Behind an exoskeleton's joint drive, motor and belt lie open between two metal plates. A cover must keep fingers and clothing out there. It carries no load but knocks and hands.

Origin: joint axis; x forward, y toward mid-thigh, z outward.

- Inner plate: z=-33 to -26.5, rear edge at x=-49. Countersunk M3 screws come through it at (-42,100) and (-42,150).
- Outer plate: its face at z=33 ends at x=-18. From there the housing's surface slopes inward by 6.5° toward the rear, and the cover continues it from y=52 to y=183.
- Round the axis the outer plate keeps a ledge, radius 71, between z=21.5 and 28. Outside that radius it goes on to x=-47 and y=88, also up to z=28, but from y=61 on only up to z=22 behind x=-41.5. The step from the plate's face down to the ledge has a 3.2 mm radius in its corner at (-18,52).
- The motor reaches back to x=-44.3.
- An end cap inside, reaching x=-48.8, offers an M3 thread at (-30,164), square to the slope.
- 120 a year, with no money for moulds.

With 120 a year and no mould, the cover is sintered from PA12 powder and dyed. The process also allows thick tabs on a thin wall without sink marks.

It is an L-shaped shell with a rear wall and a sloping outer wall, each 1.8 mm thick. The side toward the wearer stays open, because the inner plate closes it.

- The rear wall's inside lies at x=-49.2. It clears the plate by 0.2 mm, the end cap by 0.4 mm and the motor by 4.9 mm.
- The outer corner is rounded to 10 mm from y=83 on, which suits clothing and hands.
- Two tabs, 7 mm thick, stand on the inner plate. Each has a 4 mm hole for a melted-in M3 insert, so the screws can come out often.
- One clearance hole in the slope takes the screw into the end cap.
- The inside is relieved round the outer plate's ledge, with 0.4 mm of play at its edge and 0.3 mm above it.
- With 10 mm over its whole length, the outer corner would be too thin for this relief, which would break through it from y=52.3 to y=61.5. The slit would be 0.5 mm wide and grow to 2.2 mm at the cover's end, where the ledge's metal edge would stand out by 0.4 mm. So the corner is rounded to only 3 mm from y=52.3 to y=63 and runs out to 10 mm at y=83, while the rounding inside stays the same. At least 1.1 mm of wall covers the ledge.

The part in build123d (millimetres):

```python
"""Rear cover A."""

from functools import cache
from math import radians, tan
from build123d import *

ADD = Mode.ADD
CUT = Mode.SUBTRACT
CLEAR = {3: 3.4, 4: 4.5, 5: 5.5, 6: 6.6, 8: 9, 10: 11}
DRILL_POINT = 140
END_R, DRIVE_LEN, DRIVE_REAR, FACE = 71, 183, -51, 33
CREASE, FACET, SEAM = -18, 6.5, 52
WALL = 2
RIM_OUT = 21.5
INNER = -26.5
FACET_SCREW = (-30, 164)
REAR_TABS = [(-42, 100), (-42, 150)]
REAR_CORNER = [(SEAM + 0.3, 3), (63, 3), (83, 10), (DRIVE_LEN, 10)]  # (y, outer radius); the small radius keeps a wall over the outer plate's ledge


def poly(*points):
    face = Face(Wire.make_polygon([(x, y, 0) for x, y in points]))
    return Sketch([face if face.normal_at().Z > 0 else Face(Wire.make_polygon([(x, y, 0) for x, y in points[::-1]]))])


def disc(radius, at=(0, 0)):
    return Sketch([Face(Wire.make_circle(radius, Plane.XY.shift_origin((*at, 0))))])


def rounded(sketch, radius, where=lambda corner: True):
    face = sketch.faces()[0]
    return Sketch([face.fillet_2d(radius, [v for v in face.vertices() if where(v)])])


def rect(x0, x1, y0, y1, radius=0):
    plain = poly((x0, y0), (x1, y0), (x1, y1), (x0, y1))
    return rounded(plain, radius) if radius else plain


def layer(sketch, z0, z1, mode=ADD, on=Plane.XY):
    extrude(on.offset(z0) * sketch, amount=z1 - z0, dir=on.z_dir, mode=mode)


def above(z, points, on=Plane.XY):
    return [on.location * Pos(x, y, z) for x, y in points]


def below(z, points, on=Plane.XY):
    return [spot * Rot(180, 0, 0) for spot in above(z, points, on)]


def bored(spots, profile):
    """Holes with that (radius, depth) profile. A spot's z points out of the material."""
    tool = Solid.revolve(Face(Wire.make_polygon([(0, 0, 0), *((r, 0, -depth) for r, depth in profile)])), 360, Axis.Z)
    with Locations(*spots):
        add(tool, mode=CUT)


def drilled(spots, d, depth, point=False, angle=DRILL_POINT):
    bored(spots, [(d / 2, 0), (d / 2, depth), (0, depth + point * d / 2 / tan(radians(angle / 2)))])


def facet_z(x):
    return FACE - (CREASE - x) * tan(radians(FACET))


FACET_PLACE = Pos(*FACET_SCREW, facet_z(FACET_SCREW[0])) * Rot(0, -FACET, 0)


@cache
def make_rear_cover_a():
    def section(inset, radius):
        x = DRIVE_REAR + inset
        return rounded(poly((x, -FACE), (CREASE - 0.3, -FACE), (CREASE - 0.3, facet_z(CREASE - 0.3) - inset), (x, facet_z(x) - inset)), radius, lambda v: v.X < -40 and v.Y > 0)

    with BuildPart() as cover:
        loft([Plane.XZ.offset(-y) * (section(0, radius) - section(WALL - 0.2, 8.2)) for y, radius in REAR_CORNER], ruled=True)
        layer(poly((CREASE, SEAM), (CREASE, SEAM + 3), (CREASE - 3, SEAM)), 0, FACE, CUT)
        layer(disc(END_R + 0.4) + rect(-47.4, 0, 0, 61.5), RIM_OUT - 0.5, 28.3, CUT)
        for x, y in REAR_TABS:
            layer(rect(DRIVE_REAR + 1, x, y - 5, y + 5) + disc(5, (x, y)), INNER, INNER + 7)
        drilled(below(INNER, REAR_TABS), 4, 5.5)
        drilled([FACET_PLACE], CLEAR[3], WALL)
    return cover.part


result = make_rear_cover_a()
```
